The front brush of a pool cleaner takes its drive from a ring gear inside a track wheel. This gear links the two. Datum: the root of the brush's spigot, distances outward along its axis.

- Spigot: hexagon, 18 mm across flats with rounded corners, 16 mm long, 0.6° draft, flaring to 19.2 mm at its root. Its end is cored for a 4.2 mm screw.
- Ring gear: internal, HDPE, 48 teeth, module 2.25, 20°, profile shifted outward by 0.4 module, centre distance 40.5 mm. Its teeth run from 1.5 to 23.5 mm and widen their gaps by 0.6° toward the datum. A web closes the far end.
- A fixed bush ends 0.5 mm behind the datum.
- The brush must turn four times as fast as the wheel.
- Torque: 0.2 N m running, 2.4 N m if the brush jams.
- It runs in pool water and sand, without grease.
- 20,000 a year.

Four times the wheel's speed from 48 teeth means 12 teeth. So few would be undercut, so the profile is shifted outward by 0.4 module, which also thickens the roots. Acetal runs wet without grease and pairs well with an HDPE ring.

A jam puts 2.4 / 0.0135 = 178 N on the teeth. Over 17 mm of shared width that is about 16 MPa at the root, well within acetal.

The gear is 18.5 mm long and injection moulded, thick end toward the datum. The ring's gaps are wide at that same end, so the two drafts match and the teeth bear along their width.

The hexagonal socket follows the spigot with 0.1 mm of play, flare included. Its six corners lie under teeth, where there is most material; between the teeth at least 1.1 mm remains. A 2.5 mm floor with a 4.6 mm hole takes the screw.

CAD program (build123d, mm):

```python
"""Roller gear."""

import math
from build123d import *

DRAFT = 0.6  # least draft of the mouldings
WALL = 2.5
CORNER_R = 1.3
RING_M = 2.25
PINION_TEETH = 12
RING_SHIFT = 0.4
PINION_W = 16


def polar(centre, reach, angle):
    return (centre[0] + reach * math.cos(math.radians(angle)), centre[1] + reach * math.sin(math.radians(angle)))


HEX_AF = 18
CUT = Mode.SUBTRACT


def tan(angle):
    return math.tan(math.radians(angle))


def peg(d, z0, z1, mode=Mode.ADD, draft=DRAFT):
    """A round boss or pocket at the current locations: d across at z0, narrowing toward z1."""
    base, h = Plane((0, 0, z0), (1, 0, 0), (0, 0, z1 - z0)), abs(z1 - z0)
    add(Solid.make_cone(d / 2, d / 2 - h * tan(draft), h, base) if draft else Solid.make_cylinder(d / 2, h, base), mode=mode)


def hole(d, z0, z1):
    peg(d, z0, z1, CUT, 0)


def hexagon(af, r=0):
    with BuildSketch() as sketch:
        RegularPolygon(af / 2, 6, major_radius=False)
        if r:
            fillet(sketch.vertices(), r)
    return sketch.face()


def gear(module, teeth, z=0, thin=0.0, shift=0.0, tip=None, root=None):
    """An involute outline at height z, 20 degrees, a tooth on +x; each flank stands back by thin."""
    pitch, angle = module * teeth / 2, math.radians(20)
    base, tip, root = pitch * math.cos(angle), (tip or pitch + module) - thin, (root or pitch - 1.25 * module) - thin
    involute = lambda a: math.tan(a) - a
    half = lambda r: math.degrees(module * (math.pi / 4 + shift * math.tan(angle)) / pitch - thin / base + involute(angle) - involute(math.acos(min(base / r, 1))))
    radii, step, edges = [root + (tip - root) * k / 4 for k in range(5)], 360 / teeth, []
    for a in (step * k for k in range(teeth)):
        at = lambda r, b: Vector(*polar((0, 0), r, a + b), z)
        edges += [Edge.make_spline([at(r, -half(r)) for r in radii]), Edge.make_line(at(tip, -half(tip)), at(tip, half(tip))),
                  Edge.make_spline([at(r, half(r)) for r in reversed(radii)]), Edge.make_line(at(root, half(root)), at(root, step - half(root)))]
    return Face(Wire(edges))


def hex_spigot(z, play=0.0, mode=Mode.ADD):
    """The hexagon that keys a roller to a wheel or gear; it flares at its root."""
    loft([Pos(0, 0, z + up) * hexagon(HEX_AF + play + flare - 2 * up * tan(DRAFT), CORNER_R) for up, flare in ((0, 1.2), (0.8, 0), (PINION_W, 0))], ruled=True, mode=mode)


def hex_socket(z):
    hex_spigot(z, 0.1, CUT)
    hole(4.6, z, z + PINION_W + WALL)


def pinion_teeth():
    length = PINION_W + WALL
    loft([gear(RING_M, PINION_TEETH, z, 0.08 + z * tan(DRAFT), RING_SHIFT, tip=16.2, root=11.6) for z in (0, length)], ruled=True)


with BuildPart() as wheel:
    pinion_teeth()
    hex_socket(0)  # its corners lie under teeth

result = wheel.part
```
